- Foot of a drone's landing leg, joining it to a skid that runs fore and aft.
- Datum: where the two axes cross, at a right angle.
- Leg: carbon tube, 16 mm outside; its end is 10 mm up from the datum, with a 2.2 mm hole through it, parallel to the skid, 11 mm from that end.
- Skid: carbon tube, 10 mm outside, undrilled. It passes through two feet and must slide in freely, then stay put.
- The floor is 9 mm below the datum, and the leg leans 20 degrees from upright.
- Hard landing: 117 N upward on one foot.
- Grass, grit and knocks.
- 1,200 a year.

Both tubes need a socket, and the shape takes knocks, so I mould it in one piece from glass-filled nylon. Both bores have 0.2 mm of play for easy assembly. The walls round the tubes are mostly 1.9 mm, and thin to about 1 mm at the leg's stop, where the flanks taper in.

The leg's socket runs from its stop at 10 mm up to 28 mm, with a bead round the mouth. An M2 screw crosses it at 21 mm, through the hole in the leg.

The skid has no hole, so it has to be pinched. The cross bar is 36 mm long and 14 mm across, which keeps it clear of the floor. A 1.2 mm slit parts the foot into two jaws, and a second M2 screw, 7 mm above the skid's axis, draws them together. I estimate that they press on the skid with about 100 N. Hexagonal pockets hold both nuts, so one key does the job.

Two wells beside the pinch screw core out the thick middle.

CAD program (CadQuery, mm):

```python
"""Skid tee."""

import math

import cadquery as cq

M2_CLEAR = 2.2
LEAD_IN = 0.5
LEG_D = 16
SKID_D = 10
TEE_D, TEE_H, TEE_BAR_D, TEE_BAR_L, TEE_TAPER_Z = 20, 28, 14, 36, 14
BEAD_D, BEAD_H, BEAD_BLEND = 22, 3, 2
TEE_STOP_Z, TEE_WELL_D, TEE_RIB = 10, 13, 4.4
TEE_PLAY = 0.2  # round both leg and skid
TEE_SOLE = 6.8  # a flat under the cross bar takes the gates
TEE_SLIT, TEE_SLIT_Z = 1.2, 14  # parts the foot into two jaws, which the pinch screw closes on the skid with 100 N
PINCH_Z, CROSS_Z = 7, 21
PINCH_SEAT, CROSS_SEAT, M2_HEAD_ROOM, M2_NUT_ROOM = 7, 9, 4.2, 4.1

r, bar, socket, bore = TEE_D / 2, TEE_BAR_D / 2, (LEG_D + TEE_PLAY) / 2, (SKID_D + TEE_PLAY) / 2
tee = (
    cq.Workplane("XZ")
    .polyline([(0, -bar), (r, -bar), (r, TEE_H - BEAD_H - BEAD_BLEND), (BEAD_D / 2, TEE_H - BEAD_H), (BEAD_D / 2, TEE_H - LEAD_IN),
               (BEAD_D / 2 - LEAD_IN, TEE_H), (0, TEE_H)])
    .close()
    .revolve(360, (0, 0, 0), (0, 1, 0))
)
# flanks that taper down to the cross bar
slope = (r - bar) / TEE_TAPER_Z
flanks = (
    cq.Workplane("XZ", origin=(0, TEE_D, 0))
    .polyline([(bar, 0), (bar + slope * 2 * TEE_H, 2 * TEE_H), (-bar - slope * 2 * TEE_H, 2 * TEE_H), (-bar, 0)])
    .close()
    .extrude(2 * TEE_D)
)
cross_bar = cq.Workplane("ZX", origin=(0, -TEE_BAR_L / 2, 0)).circle(bar).extrude(TEE_BAR_L)
tee = tee.intersect(flanks).union(cross_bar)
tee = tee.copyWorkplane(cq.Workplane("XY", origin=(0, 0, -TEE_SOLE))).split(keepTop=True)
tee = tee.copyWorkplane(cq.Workplane("XY", origin=(0, 0, TEE_H))).cskHole(
    2 * socket, 2 * (socket + LEAD_IN), 90, depth=TEE_H - TEE_STOP_Z
)

# two wells core out the foot, beside the pinch screw's rib
wells = (
    cq.Sketch()
    .circle(TEE_WELL_D / 2)
    .rect(SKID_D - 1, TEE_D, mode="i")
    .rect(TEE_D, TEE_RIB, mode="s")
)
tee = tee.cut(cq.Workplane("XY").placeSketch(wells).extrude(TEE_STOP_Z))

end = TEE_BAR_L / 2
skid = (
    cq.Workplane("YZ")
    .polyline([(-end, 0), (-end, bore + LEAD_IN), (-end + LEAD_IN, bore), (end - LEAD_IN, bore), (end, bore + LEAD_IN), (end, 0)])
    .close()
    .revolve(360, (0, 0, 0), (1, 0, 0))
)
tee = (
    tee.cut(skid)
    .cut(cq.Workplane("XY").box(TEE_SLIT, 2 * TEE_BAR_L, 2 * TEE_SLIT_Z))
    .cut(cq.Workplane("XZ", origin=(0, TEE_BAR_L, CROSS_Z)).circle(M2_CLEAR / 2).extrude(2 * TEE_BAR_L))
    .cut(cq.Workplane("YZ", origin=(-TEE_D, 0, PINCH_Z)).circle(M2_CLEAR / 2).extrude(2 * TEE_D))
)

for face, seat in (
    (cq.Plane((0, 0, PINCH_Z), (0, 1, 0), (1, 0, 0)), PINCH_SEAT),
    (cq.Plane((0, 0, CROSS_Z), (1, 0, 0), (0, 1, 0)), CROSS_SEAT),
):
    head = cq.Workplane(face).workplane(offset=seat).circle(M2_HEAD_ROOM / 2).extrude(r)
    nut = cq.Workplane(face).workplane(offset=-seat).polygon(6, M2_NUT_ROOM / math.cos(math.pi / 6)).extrude(-r)
    tee = tee.cut(head).cut(nut)

result = tee
```
